We have a lifting carriage driven by screws, which shouldn't take side loads. Two upright posts guide it instead and also stop it at both ends of its stroke.

Heights are from the top of the base, a 20 mm aluminium plate that the post is fixed into. The carriage's bronze bush has a 25 mm bore, 42 long. Its lower face is at 110 when down and rises by 60. Above the bore the bush opens to 35. A stop washer, 33 × 5, sits on the post's top end and catches the bush's inner shoulder at the end of the stroke.

Allow for 1 kN sideways at any height, and 15 kN along the post if the drive runs into a stop. It runs greased, in indoor dust. 400 a year.

The two stops fix the lengths. A shoulder at 110 is the lower one, and the top at 110 + 42 + 60 = 212 seats the washer, held by an M10 screw in the end.

Below the shoulder the post is 36 thick, for stiffness. Above it, 24.92 runs in the bush with 0.08 of play. Above the base, the weakest place is the 24 mm grinding relief over the shoulder. With the carriage up, 1 kN acts 81 higher, which gives 81,000 / (π × 24³ / 32) = 60 MPa. A lower stop at 15 kN presses on the shoulder with about 40 MPa.

An M24 × 1.5 thread holds it in the base, and a 28 mm pilot above the thread centres it. The 36 mm foot, drawn down on the base, sets it upright: the pilot is only 5 long and has 0.05 of play. Two flats, 32 apart, take the spanner.

It is turned from 42CrMo4, and the running length is induction-hardened and ground. Hardening runs to 3 below the top, since the bush climbs to the very end. At 1.5 deep, it leaves 6 of tough wall round the M10 thread.

The model, in build123d:

```python
"""Guide post. It stands along z, and the top of the base is at z = 50."""

import math
from build123d import *

HEAVY = 20
FLOOR = 30  # underside of the base
STROKE = 60
LIFT_BASE_TOP = FLOOR + HEAVY
THREAD_CHAMFER = 3.7  # for trapezoidal threads; this post has none
NUT_Z = 160
NUT_THREAD_L = 42
GUIDE_D = 25
GUIDE_PLAY = 0.08
GUIDE_FOOT = 36
GUIDE_PILOT = 28
GUIDE_FLATS = 32
GUIDE_TOP = NUT_Z + NUT_THREAD_L + STROKE
LEAD_IN = 0.6
SIDES = (1, -1)
CUT = Mode.SUBTRACT


def tan(degrees):
    return math.tan(math.radians(degrees))


def lathe_outline(outside, inside=(), bevel=LEAD_IN, thread_ends=()):
    """Half section (r, z), anticlockwise, from steps (diameter, z0, z1) listed upward; each outside corner gets a lead-in.
    thread_ends: the corners (diameter, z) where a trapezoidal thread runs out."""
    rise = [(d / 2, z) for d, *ends in outside for z in ends]
    fall = [(d / 2, z) for d, *ends in inside or [(0, rise[0][1], rise[-1][1])] for z in ends][::-1]
    corners, points = [Vector(*p) for p in rise + fall], []
    for a, p, b in zip(corners[-1:] + corners, corners, corners[1:] + corners[:1]):
        size = THREAD_CHAMFER if (2 * p.X, p.Y) in thread_ends else min(bevel, 0.45 * (p - a).length, 0.45 * (b - p).length)
        broken = p.X > 0 and (p - a).cross(b - p).Z > 0
        points += [p + (q - p).normalized() * size for q in (a, b)] if broken else [p]
    return [(p.X, p.Y) for p, after in zip(points, points[1:] + points[:1]) if p != after]


def half_section(points):
    with BuildSketch(Plane.XZ) as section:
        Polygon(*points, align=None)
    return section.sketch


END_TAP = (24, 30)
END_MOUTH = 11


def end_tap(at, way):
    """An M10 hole with its drill's point, from the face at z = at; way: 1 upward, -1 downward."""
    return half_section([(0, at), (END_MOUTH / 2, at), (5, at + way * (END_MOUTH / 2 - 5) / tan(30)), (5, at + way * END_TAP[0]), (4.25, at + way * END_TAP[0]), (4.25, at + way * END_TAP[1]), (0, at + way * (END_TAP[1] + 4.25 / tan(59)))])


GUIDE_THREAD, GUIDE_SINK = 24, 6  # M24x1.5
PILOT_PLAY = 0.05
GUIDE_FLAT_Z = (LIFT_BASE_TOP + 10, LIFT_BASE_TOP + 30)
GUIDE_RELIEF = (LIFT_BASE_TOP - GUIDE_SINK - 2.5, LIFT_BASE_TOP - GUIDE_SINK + 1)
GUIDE_OUTLINE = lathe_outline([(GUIDE_THREAD, FLOOR + 1, GUIDE_RELIEF[0]), (GUIDE_THREAD - 2.4, *GUIDE_RELIEF), (GUIDE_PILOT - PILOT_PLAY, GUIDE_RELIEF[1], LIFT_BASE_TOP),
                               (GUIDE_FOOT, LIFT_BASE_TOP, NUT_Z), (GUIDE_D - 1, NUT_Z, NUT_Z + 2.5), (GUIDE_D - GUIDE_PLAY, NUT_Z + 2.5, GUIDE_TOP)], bevel=1)

with BuildPart() as post:
    revolve(half_section(GUIDE_OUTLINE), Axis.Z)
    revolve(end_tap(GUIDE_TOP, -1), Axis.Z, mode=CUT)
    with Locations(*[(0, s * (GUIDE_FLATS / 2 + 5), sum(GUIDE_FLAT_Z) / 2) for s in SIDES]):  # spanner flats
        Box(GUIDE_FOOT, 10, GUIDE_FLAT_Z[1] - GUIDE_FLAT_Z[0], mode=CUT)

result = post.part
```
